- Purpose: an adjustable stop that ends a lift's descent. It hangs from the moving housing and lands on the rim of a fixed column.
- Datum: the clamp bolt's axis on the housing's clamping face; y forward, z up.
- Bolt: M6 with a 6 mm square neck and a 16 mm round head behind the stop. When freed, the stop must slide on it.
- Guide ribs: 25 mm apart, from z = 11 to 41.
- Column rim: from y = -11 to -8.5. Its top is at z = -29 with the lift raised.
- The lift must stop after any chosen drop from 40 to 130 mm, and the stop may not slide beyond that range.
- A rope runs up at y = -23.5 and must stay clear.
- Landing force: 250 N upward at the rim.
- Dry and indoors. 4,000 pieces a year.

The stop needs a long slot for the bolt and a hook over the rim. Both come from one strip, laser cut, bent once and zinc plated.

For a 130 mm drop, the hook's underside must stand 130 - 29 = 101 mm above the bolt. For 40 mm the strip slides down by 90. The slot is therefore 90 + 6 = 96 mm long with square ends, and the bolt's neck meets an end at each limit.

The strip is 24 x 3 mm, to run between the ribs. The 6.5 mm slot leaves 17.5 mm of width. The rim pushes about 8 mm behind the strip's middle, so bending gives 250 x 8 / 26 = 77 MPa and the direct load adds 5. S355 takes that with a wide margin for hard landings.

The hook ends 17.5 mm behind the clamping face: past the rim, and about 5 mm short of the rope. The slot stops 5 mm below the start of the bend, so bending doesn't distort it.

CAD program (CadQuery, mm):

```python
"""Depth stop. Its origin is on the bolt's axis in the middle of the strip's thickness, 1.5 mm behind the clamping face."""

import cadquery as cq

WALL = 3
COLUMN_TOP = 186
COLUMN_FRONT = 104
STROKE = 130
FACE = 116
INSIDE = FACE - WALL
STOP_Z = 215
STOP_TRAVEL = 90
STOP_W, STOP_T, SLOT_W, NECK = 24, 3, 6.5, 6
STOP_SEAT, STOP_HOOK = INSIDE - 0.5, COLUMN_TOP + STROKE

STOP_Y = STOP_SEAT - STOP_T / 2
STOP_TIP = COLUMN_FRONT - 9 - STOP_Y
STOP_TOP = STOP_HOOK - STOP_Z + STOP_T

# The strip, bent at an inside radius of STOP_T
stop = (
    cq.Workplane("YZ")
    .polyline([
        (-STOP_T / 2, -12),
        (STOP_T / 2, -12),
        (STOP_T / 2, STOP_TOP),
        (STOP_TIP, STOP_TOP),
        (STOP_TIP, STOP_TOP - STOP_T),
        (-STOP_T / 2, STOP_TOP - STOP_T),
    ])
    .close()
    .extrude(STOP_W / 2, both=True)
    .edges(cq.selectors.NearestToPointSelector((0, STOP_T / 2, STOP_TOP)))
    .fillet(2 * STOP_T)
    .edges(cq.selectors.NearestToPointSelector((0, -STOP_T / 2, STOP_TOP - STOP_T)))
    .fillet(STOP_T)
)

slot = (
    cq.Workplane("XY")
    .box(SLOT_W, STOP_T, STOP_TRAVEL + NECK)
    .translate((0, 0, STOP_TRAVEL / 2))
)

result = stop.cut(slot)
```
